A sliding tube in a crane's carriage needs a head that works a small switch. The tube ends in a neck, 4.96 mm across and 5 mm long, above a shoulder. Call that shoulder height 0 with the tube raised; it drops 3 mm.

Raised, the head must press the switch lever at height 5. The lever comes in from one side and ends 3.8 mm short of the tube's axis. Lowered, the head rests on a fixed guide, 9.4 mm across, whose top is at height -3, and so keeps the tube from falling out.

A 2 mm arm plate stands beside it, its near face 5.5 mm from the axis and its top edge at height 0. More than 7 mm to one side, that plate rises to height 6. The forces are a light spring and a switch of 0.16 N. Allow for 600 a year.

Two neighbours pull the shape apart. The lever ends 3.8 mm from the axis, so the top must be wide; the arm plate stands 5.5 mm away, so the lower part must be narrow. That makes a stepped collar.

The top is a disc of 16 mm, which covers the last 4.2 mm of the lever. It is only 1.5 mm thick, so that with the tube lowered it still passes 0.5 mm above the arm's edge. Below it the body is 9 mm across, 1 mm clear of the plate, and lands on the guide.

The height is 5 mm, the full length of the neck, with a 5 mm bore. That leaves 0.04 mm for retaining compound, and the shoulder sets the height. I turn it from brass C360 in one set-up; the forces ask for nothing stronger.

CAD program (build123d, mm):

```python
"""Stop collar, drawn upside down: z = 0 is the top of its disc, at height 5 with the tube raised, and z = 5 is the end on the tube's shoulder, at height 0."""

from build123d import *

T = 1.2  # cabinet sheet; every bend's inside radius is one thickness
PLATE = 2.0  # gantry plates, lugs and decks
SKIN = 0.8  # polished covers
HATCH_GAP = 1.5
GEAR_GAP = 1.2
GEAR_W = 6
SHAFT = 6
ROD = 8
WHEEL_W = 10
DRIVE_W = 8.6
GUIDE_L = 12
GUIDE_SEAT = 12
BRIDGE_X = 126
RAIL_X = BRIDGE_X + GEAR_GAP + GEAR_W + DRIVE_W / 2
GUIDE_BORE = ROD + 2
BEARING_SEAT = 10
BEARING_L = 5
FRAME_Z = (-76, 12)
POST_L = 20
BUSH_SEAT = 8
BACK_Y = 2 * PLATE + POST_L
ROD_Y = (-27, BACK_Y + GEAR_GAP + WHEEL_W / 2)
CORD_Y = -18.5
PULLEY_W = 5
PIN = 4.5
PIN_PLAY = 0.08
ARM_Y = -11
HUB_SEAT = 6.5
HUB_L = 9
HUB_HEAD = (7.8, 0.7)
HOIST_SWITCH = (-12, -58)
STOP_Z, STOP_TRAVEL, STOP_GUIDE, STOP_DISC = -90, 3, (9.4, 10), (18, 2)
CUP_POCKET, CUP_GIVE = (8.2, 15), 5  # the cord's end is sprung, and gives while the hoist runs down after its top switch
EYELET = (4, 10, 1)


def lathe(*points, mode=Mode.ADD):
    """Revolves a half section of (diameter, z) corners about z."""
    revolve(Face(Wire.make_polygon([(d / 2, 0, z) for d, z in points])), Axis.Z, mode=mode)


def stepped(*steps, lead=0.3):
    """The outside of a turned bush: (diameter, z up to which it runs) from z = 0, with a lead-in at its far end."""
    points, z = [], 0
    for d, to in steps:
        points += [(d, z), (d, to)]
        z = to
    return [*points[:-1], (d, z - lead), (d - 2 * lead, z)]


SLEEVE_BORE, IDLER_X, STAKE_PLAY = 3.1, RAIL_X - BRIDGE_X - WHEEL_W / 2, 0.04
BUSHES = {
    "shaft spacer": (SHAFT + 0.1, (10, GEAR_W)),
    "axle spacer": (SHAFT + 0.1, (22, 9), (12, -ROD_Y[0] - WHEEL_W / 2 - GEAR_GAP - GEAR_W)),
    "wheel sleeve": (4.1, (10, IDLER_X - 0.2), (SHAFT - PIN_PLAY, IDLER_X + WHEEL_W + 0.2)),
    "right bearing": (SHAFT + 0.1, (25, BEARING_L), (BEARING_SEAT - STAKE_PLAY, BEARING_L + PLATE + GEAR_GAP - 0.3)),
    "idler sleeve": (4.1, (8, GEAR_GAP - 0.2), (SHAFT - PIN_PLAY, GEAR_GAP + GEAR_W + 0.2)),
    "pulley post": (SLEEVE_BORE, (5.5, -CORD_Y - PULLEY_W / 2 - 0.2), (PIN - PIN_PLAY, -CORD_Y + PULLEY_W / 2 + 0.2)),
    "arm post": (SLEEVE_BORE, (8, -ARM_Y - HUB_L - 0.1), (PIN - PIN_PLAY, -ARM_Y + PLATE + HUB_HEAD[1] + 0.1)),
    "arm sleeve": (SLEEVE_BORE, (6, ARM_Y - PLATE - CORD_Y - PULLEY_W / 2 - 0.2), (PIN - PIN_PLAY, ARM_Y - PLATE - CORD_Y + PULLEY_W / 2 + 0.2)),
    "door sleeve": (4.1, (10, HATCH_GAP - 0.5), (SHAFT - PIN_PLAY, HATCH_GAP + T + 1.2)),
    "stop collar": (5, (16, 1.5), (9, HOIST_SWITCH[1] - FRAME_Z[0] - STOP_GUIDE[1] - STOP_TRAVEL)),
}
STAKED = {
    "guide bush": (GUIDE_BORE, (15, GUIDE_L), GUIDE_SEAT, (13.4, 0.7)),
    "left bearing": (SHAFT + 0.1, (17, BEARING_L), BEARING_SEAT, (11.6, GEAR_GAP - 0.3)),
    "arm hub": (PIN, (9, HUB_L), HUB_SEAT, HUB_HEAD),
    "stop guide": (6, (STOP_GUIDE[0], STOP_GUIDE[1] - PLATE), BUSH_SEAT, (9.6, SKIN)),
}


def unstaked(bore, body, hole, head):
    """The bush as it is turned: what stands out of the plate has the head's volume."""
    seat = hole - STAKE_PLAY
    return bore, body, (seat, round(body[1] + PLATE + head[1] * (head[0] ** 2 - bore**2) / (seat**2 - bore**2), 1))


BUSHES |= {name: unstaked(*sizes) for name, sizes in STAKED.items()}
STOP_L, STOP_NECK = HOIST_SWITCH[1] - STOP_Z, BUSHES["stop collar"][-1][1]
STOP_SHOULDER = FRAME_Z[0] - SKIN - STOP_Z  # meets the stop guide, so that the cord's pull goes into the frame and not into the switch
BUSHES["top stop"] = (2.8, STOP_DISC, (6.8, STOP_SHOULDER), (5.93, STOP_L - STOP_NECK), (4.96, STOP_L))
CUP_L = CUP_POCKET[1] - EYELET[2] - CUP_GIVE
CUP_FLANGE = 1
BUSHES["cord cup"] = (1.5, (CUP_POCKET[0] - 0.2, CUP_FLANGE), (5.8, CUP_L))
name = "stop collar"

bore, *steps = BUSHES[name]
with BuildPart() as part:
    lathe((bore, 0), *stepped(*steps), (bore, steps[-1][1]))

result = part.part
```
